For calf raises a user stands with the forefeet on a raised bar across the machine. Design that bar. Its underside rests at 125 mm above the floor, on a saddle 86 mm wide at the middle and on two legs of 75 x 50 mm section centred 170 mm either side. The standing surface must be at least 150 mm up. Two grit strips, 65 x 160 mm, lie on top, centred 120 mm either side. An M10 screw holds the block down through the middle, inside a 20 mm spacer. The footplate's edge is 72 mm from the bar's axis. The user and load put 1.85 kN on each foot, and on an uneven floor the legs may not touch. 1,500 a year.

If the legs hang free, each side is a cantilever from the saddle. At worst 1,850 N acts at the outer end of a strip, 157 mm from the saddle's edge, which is 290 N·m. Tube 75 mm wide, 50 high and 2 thick takes that at about 50 MPa across the hole for the spacer, so a thin wall will do; it is S355.

Laid flat, the 75 mm side gives the forefoot its width and leaves a flat for the 65 mm strips between the rounded corners. The 50 mm height brings the top to 175 mm. The bar is 404 mm long, just past the strips' outer ends, and its open ends take stock tube plugs.

It is sawn square. The only hole, 20.2 mm through top and bottom, takes the spacer, which keeps the screw from crushing the tube.

The model, in FreeCAD:

```python
"""Calf bar."""

import FreeCAD as App
import Part
from FreeCAD import Vector

WIDE, DEEP, CORNER = 75, 50, 5  # the tube's width, height and outside corner radius
WALL = 2
SLIP = 0.2
SPACER_D = 20
CALF_L = 404


def round_bar(w, h, corner, length):
    """A solid bar along x with rounded long edges, centred on the origin."""
    box = Part.makeBox(length, w, h, Vector(-length / 2, -w / 2, -h / 2))
    long_edges = [e for e in box.Edges if abs(e.tangentAt(e.FirstParameter).x) > 0.9]
    return box.makeFillet(corner, long_edges)


def box_tube(w, h, wall, length):
    """A length of tube along x, centred on the origin."""
    outer = round_bar(w, h, CORNER, length)
    inner = round_bar(w - 2 * wall, h - 2 * wall, CORNER - wall, length)
    return outer.cut(inner)


hole = Part.makeCylinder((SPACER_D + SLIP) / 2, DEEP + 2, Vector(0, 0, -DEEP / 2 - 1))
bar = box_tube(WIDE, DEEP, WALL, CALF_L).cut(hole)

result = bar
Part.show(result)
```
